When a cart's battery drawer is pulled out, its side bars ride on a roller at the mouth of each rail. Design the piece that holds that roller. Heights count from the rail's underside, lengths from the roller's axis.

- The roller is 52 mm in diameter and 24 mm wide. Its 20 mm stud is 41 mm long and takes a nut 10 mm thick.
- The drawer's bar runs with its underside at +4 mm.
- The rail's underside is flat and 40 mm wide; the roller stands inboard of it.
- A hanger plate, 60 mm deep below the rail, has its face 35 mm to the rear.
- Below, 100 mm are free.
- Load: 6.5 kN down, 13 mm from the face that the roller sits against.
- It is welded into the frame. 120 are needed a year.

The roller's top must touch the bar at +4 mm, so its axis lies 26 mm lower, at -22 mm. That is close under the rail, and a plain block welded there can hold the stud directly.

I saw it from 60 x 25 mm flat bar in S355, 70 mm long. Its rear end then butts against the hanger, 35 mm from the axis, and it is welded to both rail and hanger. The 60 mm depth matches the hanger and leaves 28 mm of steel below the hole.

The block's face is flush with the rail's edge, and the roller turns 1 mm in front of both, so a proud bead on that seam would rub on it. Its top edge on the roller's side therefore has a 5 mm chamfer: the seam fills it, is ground flush and still holds. The block's two ends are alike, so turned round it fits the other rail too.

The hole is reamed to 20 mm, so the stud doesn't rock. At 25 mm thick, the block leaves 16 mm of stud for the nut. The load acts 25.5 mm from its middle: 166 N m on a 70 x 25 mm section, or 23 MPa.

The model, in CadQuery:

```python
"""Roller lug. z runs along the rail from the roller's axis, and y up from the bar's middle, 30 below the rail's underside."""

import cadquery as cq

TRACK_ROLLER = (52, 24)
ROLLER_STUD = (20, 41, 21, 1.5)
TRAY_RUNNER, RUNNER_Z, RAIL = (25, 60), 165, (70, 40, 8)
ROLLER_EDGE = 35
SEAM_BEVEL = 5  # along the top edge at -x, the roller's side; its seam is ground flush
RAIL_Z = RUNNER_Z - TRACK_ROLLER[0] / 2 - RAIL[2]
MOUTH_ROLLER_Z = RUNNER_Z - (TRAY_RUNNER[1] + TRACK_ROLLER[0]) / 2


def roller_bar(start, end, stud):
    """Flat bar along z, reamed across at (y, z) for a roller's stud."""
    bar = cq.Workplane("XY").workplane(offset=start).rect(*TRAY_RUNNER).extrude(end - start)
    bore = (
        cq.Workplane("YZ")
        .center(*stud)
        .circle(ROLLER_STUD[0] / 2)
        .extrude(TRAY_RUNNER[0], both=True)
    )
    return bar.cut(bore)


ROLLER_LUG_Z = RAIL_Z - TRAY_RUNNER[1] / 2
ROLLER_LUG = (-ROLLER_EDGE, ROLLER_EDGE, (MOUTH_ROLLER_Z - ROLLER_LUG_Z, 0))

lug = roller_bar(*ROLLER_LUG).edges("|Z and >Y and <X").chamfer(SEAM_BEVEL)

result = lug
```
